- A light fairing for the flat top of a drone's motor pod, between motor and arm. It carries only air and rain.
- Datum: rotor axis, at the height of the arm's axis; the arm lies toward −x; mm.
- It stands on a metal face at z = 25, which starts at x = −114, is 66 wide, and ends at an arc of radius 56.5 round the rotor axis.
- On that face stands a boss at x = −86: 8 along x, 24 along y, top at z = 36. It has M3 threads, 8 deep, at y = ±8.
- The motor's rim, radius 55, spins beside it from z = 38.5 upward.
- The propeller passes above: stay below z = 85.
- 600 a year.

Nothing loads this piece, so it is a hollow shell with 1.5 mm walls, open underneath. It is 50 mm wide and rises from the metal face to z = 41. Toward the motor it follows the 56.5 mm arc, which keeps 1.5 mm from the spinning rim. A stepped crest, 44 × 38 mm, goes on to z = 56, well under the propeller.

The boss ends inside the shell, so the screws have to reach down to it. Two wells of 9 mm outside run from the crest to the boss and end in 3 mm floors. An M3 × 10 screw then has 7 mm left for the thread, and its head sits deep in the well, out of the air.

Deep wells inside a thin shell would need a mould with long cores. Printed PA12 gives the same shape with no tool, which 600 a year favour.

The part in OpenSCAD (millimetres):

```openscad
// Pod cover.

$fn = 96;

CLEAR = 3.4;
POD_IN = -114;
POD_TOP = 41;
POD_CREST = 25;
POD_SHOULDER = 25;
// it is hollow, and sits on a boss: across, top
COVER_X = -86;
COVER = [44, 38, 15];
COVER_WALL = 1.5;
COVER_SCREW = 8;
COVER_BOSS = [8, 36];
COVER_FLOOR = 3;
MOTOR_R = 55;
EPS = 0.01;

// The pod's plan, rounded at its far end and hollowed around the motor.
module pod_outline(wall) {
    half = POD_CREST - wall;
    difference() {
        hull() {
            for (side = [-1, 1])
                translate([POD_IN + 3, side * (POD_CREST - 3)])
                    circle(r = 3 - wall);
            translate([-POD_CREST - 1, -half])
                square([1, 2 * half]);
        }
        circle(r = MOTOR_R + 1.5 + wall, $fn = 360);
    }
}

// The stepped body, inset by wall and extended down by below.
module body(wall = 0, below = 0) {
    translate([0, 0, POD_SHOULDER - below])
        linear_extrude(POD_TOP - wall - POD_SHOULDER + below)
            pod_outline(wall);
    translate([COVER_X, 0, POD_TOP - wall - EPS])
        case(COVER[0] - 2 * wall, COVER[1] - 2 * wall, COVER[2] + EPS, 3);
}

// A hollow shell with a stepped crest, and two wells for the screws into the boss.
module pod_cover() {
    difference() {
        union() {
            difference() {
                body();
                body(COVER_WALL, EPS);
            }
            at_screws()
                cylinder(r = 4.5, h = POD_TOP + COVER[2] - COVER_BOSS[1]);
        }
        at_screws() {
            translate([0, 0, -EPS])
                cylinder(d = CLEAR, h = COVER_FLOOR + 2 * EPS);
            translate([0, 0, COVER_FLOOR])
                cylinder(d = 6.2, h = POD_TOP);
        }
    }
}

module at_screws() {
    for (y = [COVER_SCREW, -COVER_SCREW])
        translate([COVER_X, y, COVER_BOSS[1]])
            children();
}

// A block with rounded corners and a chamfered top edge, standing on z = 0.
module case(length, width, high, edge = 2) {
    r = edge + 1;
    c = edge / 2;
    hull()
        for (x = [-1, 1], y = [-1, 1])
            translate([x * (length / 2 - r), y * (width / 2 - r), 0]) {
                cylinder(r = r, h = high - c);
                translate([0, 0, high - c])
                    cylinder(r1 = r, r2 = r - c, h = c);
            }
}

pod_cover();
```
